The wrist box of an air-driven glove holds a distributor and clamps six soft tubes; the tubes carry the box. You do the upper shell. A separate floor closes it 5.9 mm below the air passages. A tongue on the floor reaches up under each tube, and its four screw posts end 4 mm below the passages; tapping screws 2.2 x 9.5 come up through them into the shell.

Datum: the distributor's axis at passage height, x forward. The distributor is 7 mm thick and 53.6 mm long with its end caps. Four tubes leave forward at y = ±7.5 and ±22.5, two rearward at y = ±16. On their barbs' shanks they measure 6.26 mm. The shanks reach from x = 17.7 to 20.4 in front and from -9.8 to -12.5 behind. Valve bodies begin at x = 20.5. Levers sweep over the box 9.5 mm above the passages.

Each squeezed tube pushes shell and floor apart with about 10 N. The wrist is 65 mm across, and sleeves pass over the box. It carries a 0.3 mm label on top. Volume: 30,000 a year.

Where the tubes have firm shanks, the walls go: outer faces at x = 20 and -12, each 1.6 mm thick. That makes the shell 32 mm long. At 58 mm wide it clears the distributor's ends by about 0.5 mm a side, and its top is 2 mm under the levers.

The tubes lie in slots 5.7 mm wide, which squeeze them by about 0.6 mm. The slots widen toward the rim, so the ABS shell drops over the tubes and the mould halves shut off cleanly along the edges.

Six tubes push with some 60 N, so two screw bosses stand close behind each slotted wall, 5.6 mm in from its face. They are 4.8 mm thick with 1.7 mm pilot holes. Three ribs end 0.2 mm above the distributor and keep it down.

The rear corners have a 9 mm radius and the top edge 1 mm, to let sleeves slide. The label lies in a recess of its own depth. Each side has an oval panel in a raised rim. Panel and rim are undercut to the mould's draw, so the mould needs a slide on each side.

The part in build123d (millimetres):

```python
"""Box cover. x = 0 is on its front face, 20 mm ahead of the distributor's axis; z = 0 is on the air passages."""

from build123d import *

DRAFT = 0.7
RING_FOLD, LITTLE_FOLD, THUMB_FOLD = (45, 11, 6, 12, 12), (68, 37.6, 12.5, 25, 5), (45, -38, 165, 42, 14)
ARCH = [RING_FOLD, LITTLE_FOLD]  # folds and DIGITS are data of the whole glove; the cover uses only the order of the fingers
DIGITS = {
    "index": ([], (63.5, -25, -5), 6, 2, 250),
    "middle": ([], (71.5, 0, 0), 6, 2, 250),
    "ring": ([RING_FOLD], (62, 24, 9), 6, 2, 250),
    "little": (ARCH, (68, 49.3, 14), 4, 1, 200),
    "thumb": ([THUMB_FOLD], (42, -64.5, -22), 4, 2, 120),
}
FINGERS = list(DIGITS)[:4]
PLAY = 0.2
VALVE_PITCH = 15
BOX_L, BOX_W, BOX_H, BOX_WALL, BOX_REAR_R, BOX_FRONT_R, BOX_EDGE_R = 32, 58, 15, 1.6, 9, 2, 1
PANEL_X, PANEL_Z, PANEL_L, PANEL_H, PANEL_DEEP, PANEL_RIM_W, PANEL_RIM_H = -13, 0.4, 20, 8, 0.4, 0.8, 0.4
LABEL_T, LABEL_INSET = 0.3, 1.7
SCREW_INSET, REAR_SCREW_Y = 5.6, 10  # two screws stand close behind each wall that clamps tubes
SCREW_Z = -5.4
BOSS_D = 4.8
PILOT_D = 1.7
PILOT_L = 9.6
WELL_FLOOR = 1.4
BOSS_DRAW = 0.1  # the cover's bosses end so much short, and the screws draw the rim tight before they seat
MAIN_X = -20
MAIN_D = 7
REAR_Y = 16


def valve_y(digit):
    return (FINGERS.index(digit) - 1.5) * VALVE_PITCH


SCREW_ROWS = [(-SCREW_INSET, VALVE_PITCH), (SCREW_INSET - BOX_L, REAR_SCREW_Y)]
SCREWS = [(x, side * y) for x, y in SCREW_ROWS for side in (-1, 1)]


def outline(corners, holes=()):
    """A face from corners (x, y) or (x, y, radius), with round holes (x, y, diameter)."""
    with BuildSketch() as sketch:
        Polygon(*[c[:2] for c in corners], align=None)
        for x, y, radius in (c for c in corners if len(c) > 2):
            fillet(sketch.vertices().sort_by_distance((x, y))[0], radius)
        for x, y, diameter in holes:
            with Locations((x, y)):
                Circle(diameter / 2, mode=Mode.SUBTRACT)
    return sketch.face()


FLOOR_Z = BOX_WALL - BOX_H / 2
RIB_T = 1
RIBS = [(MAIN_X, y) for y in (-11.5, 0, 11.5)]
RIB_L = 10.4
SLOT_W, SLOT_FLARE = 5.7, 0.45  # the flare a side leans its edges by 4 degrees
SLOTS = [(0, valve_y(d), SLOT_W) for d in FINGERS] + [(-BOX_L, y, SLOT_W) for y in (-REAR_Y, REAR_Y)]


def box_corners(inset):
    rear, front, y = inset - BOX_L, -inset, BOX_W / 2 - inset
    front_r = max(BOX_FRONT_R - inset, 0.6)
    return [(rear, -y, BOX_REAR_R - inset), (front, -y, front_r), (front, y, front_r), (rear, y, BOX_REAR_R - inset)]


def make_box_room():
    """The hollow of the cover, with the slots in which the tubes lie."""
    with BuildPart() as room:
        extrude(outline(box_corners(BOX_WALL)).moved(Pos(Z=FLOOR_Z)), BOX_H - 2 * BOX_WALL - LABEL_T, taper=1)
        for x, y, width in SLOTS:
            with BuildSketch(Plane.YZ.offset(x)):
                with Locations((y, 0)):
                    Circle(width / 2)
                    Polygon((-width / 2 - SLOT_FLARE, FLOOR_Z), (width / 2 + SLOT_FLARE, FLOOR_Z), (width / 2, 0), (-width / 2, 0), align=None)
            extrude(amount=BOX_WALL + 0.5, both=True)
    return room.part


room = make_box_room()
with BuildPart() as cover:
    extrude(outline(box_corners(0)).moved(Pos(Z=FLOOR_Z)), BOX_H - BOX_WALL, taper=1)
    fillet(cover.faces().sort_by(Axis.Z)[-1].edges(), BOX_EDGE_R)
    extrude(outline(box_corners(LABEL_INSET - PLAY)).moved(Pos(Z=BOX_H / 2)), -LABEL_T, mode=Mode.SUBTRACT)
    for side in (Plane.XZ.offset(BOX_W / 2), Plane.XZ.offset(-BOX_W / 2)):  # the oval panels, each in a raised rim
        with BuildSketch(side):
            with Locations((PANEL_X, PANEL_Z)):
                RectangleRounded(PANEL_L + 2 * PANEL_RIM_W, PANEL_H + 2 * PANEL_RIM_W, 3 + PANEL_RIM_W)
        extrude(amount=PANEL_RIM_H, both=True)
        with BuildSketch(side):
            with Locations((PANEL_X, PANEL_Z)):
                RectangleRounded(PANEL_L, PANEL_H, 3)
        extrude(amount=PANEL_DEEP + 0.1, both=True, mode=Mode.SUBTRACT)
    add(room, mode=Mode.SUBTRACT)
    with BuildSketch(Plane.XY.offset(SCREW_Z + WELL_FLOOR + BOSS_DRAW)):  # screw bosses
        with Locations(SCREWS):
            Circle(BOSS_D / 2)
    extrude(amount=BOX_H / 2 - BOX_WALL - SCREW_Z - WELL_FLOOR - BOSS_DRAW, taper=-DRAFT)
    with Locations(*[(x, y, SCREW_Z + WELL_FLOOR) for x, y in SCREWS]):
        Cone(PILOT_D / 2 + 0.06, PILOT_D / 2 - 0.06, PILOT_L, align=(Align.CENTER, Align.CENTER, Align.MIN), mode=Mode.SUBTRACT)
    with BuildSketch(Plane.XY.offset(MAIN_D / 2 + PLAY)):  # ribs that hold the distributor down
        with Locations(RIBS):
            Rectangle(RIB_L, RIB_T)
    extrude(amount=BOX_H / 2 - BOX_WALL - MAIN_D / 2)

result = cover.part
```
